Hold a 1.55 kg battery down on a robot's base plate, so that it stays put even if the robot falls over. Count on 5 g, or 76 N, upward.

Datum is the plate's top under the strap's middle. The pack's top lies 74 mm above it. A foam pad 3 mm thick, 140 × 36 mm, goes between pack and strap and should be squeezed by about 1 mm. The pack's tray is 158 mm long at its rim, 32 mm up, and the strap runs along that length. M4 nuts are fixed in the plate at (±92, ±11).

The strap comes out upward with each battery change, through an opening 204 × 43 mm, and the screws are driven from above. Dry, indoors. 1,000 a year.

A one-piece bridge of sheet steel is enough: 1,000 a year doesn't pay for a press tool, and a laser-cut blank with four bends needs none. Galvanised sheet needs no later coating.

The legs stand 159 mm apart inside, which just clears the tray. The underside is 76.1 mm above the plate. Pack and foam together reach 77, so screwing the feet down squeezes the foam by 0.9 mm and takes up the pack's tolerance.

The strap is 38 mm wide and 199 mm over its feet, so it passes the opening with 2.5 mm on every side. At 1.5 mm thick, 76 N spread along the span bends it with 76 × 159 / 8 / (38 × 1.5² / 6) = 106 MPa, below this steel's yield.

Each foot turns outward and has two 4.5 mm holes, where a driver reaches them straight from above.

The model, in FreeCAD:

```python
"""Battery strap."""

import math
import FreeCAD as App
import Part
from FreeCAD import Vector


def grid(a, b, x=0, y=0):
    return [(x + i * a / 2, y + j * b / 2) for j in (-1, 1) for i in (-1, 1)]


LIGHT_SHEET = 1.5
M4_FREE = 4.5
BATTERY = (152, 78, 72)
TRAY_WALL = 2
STRAP_HALF = 79.5
STRAP_WIDE = 38
STRAP_FOOT = 20
STRAP_FOAM = 3
STRAP_SQUEEZE = 0.9
STRAP_SCREWS = grid(2 * STRAP_HALF + 25, 22)

Y = Vector(0, 1, 0)


def bore(shape, d, points, deep=14):
    """Upright holes in the shape, each with its middle at a point."""
    return shape.cut([Part.makeCylinder(d / 2, deep, Vector(x, y, -deep / 2)) for x, y in points])


def rounded(corners):
    """A closed face from (point, radius) corners; a radius of 0 keeps the corner sharp."""
    bends = []
    for k, (p, r) in enumerate(corners):
        if r == 0:
            bends.append((p, p, p))
            continue
        a = (corners[k - 1][0] - p).normalize()
        b = (corners[(k + 1) % len(corners)][0] - p).normalize()
        angle = a.getAngle(b) / 2
        start = p + a * (r / math.tan(angle))
        end = p + b * (r / math.tan(angle))
        middle = p + (a + b).normalize() * (r / math.sin(angle) - r)
        bends.append((start, middle, end))
    edges = []
    for k, (start, middle, end) in enumerate(bends):
        if corners[k][1] > 0:
            edges.append(Part.Arc(start, middle, end).toShape())
        edges.append(Part.LineSegment(end, bends[(k + 1) % len(bends)][0]).toShape())
    return Part.Face(Part.Wire(edges))


def strip(path, thick, wide, radius=None):
    """Sheet bent along a path in XZ, with the metal on its left; the inside radius is one thickness."""
    radius = radius or thick
    path = [Vector(x, -wide / 2, z) for x, z in path]
    ways = [(b - a).normalize() for a, b in zip(path, path[1:])]
    lefts = [w.cross(Y) for w in (ways[0], *ways, ways[-1])]
    far = [p + (a + b) * (thick / (1 + a.dot(b))) for p, a, b in zip(path, lefts, lefts[1:])]
    near_radii = [0] * len(path)
    far_radii = [0] * len(path)
    for k in range(1, len(path) - 1):
        if ways[k - 1].cross(ways[k]).y < 0:  # a left turn has the path on the outside
            near_radii[k], far_radii[k] = radius + thick, radius
        else:
            near_radii[k], far_radii[k] = radius, radius + thick
    side = rounded(list(zip(path, near_radii)) + list(zip(far, far_radii))[::-1])
    return side.extrude(Y * wide)


STRAP_UNDER = TRAY_WALL + BATTERY[2] + STRAP_FOAM - STRAP_SQUEEZE

half = STRAP_HALF
strap = strip([(-half - STRAP_FOOT, 0), (-half, 0), (-half, STRAP_UNDER), (half, STRAP_UNDER), (half, 0), (half + STRAP_FOOT, 0)], LIGHT_SHEET, STRAP_WIDE)
strap = bore(strap, M4_FREE, STRAP_SCREWS)

result = strap
Part.show(result)
```
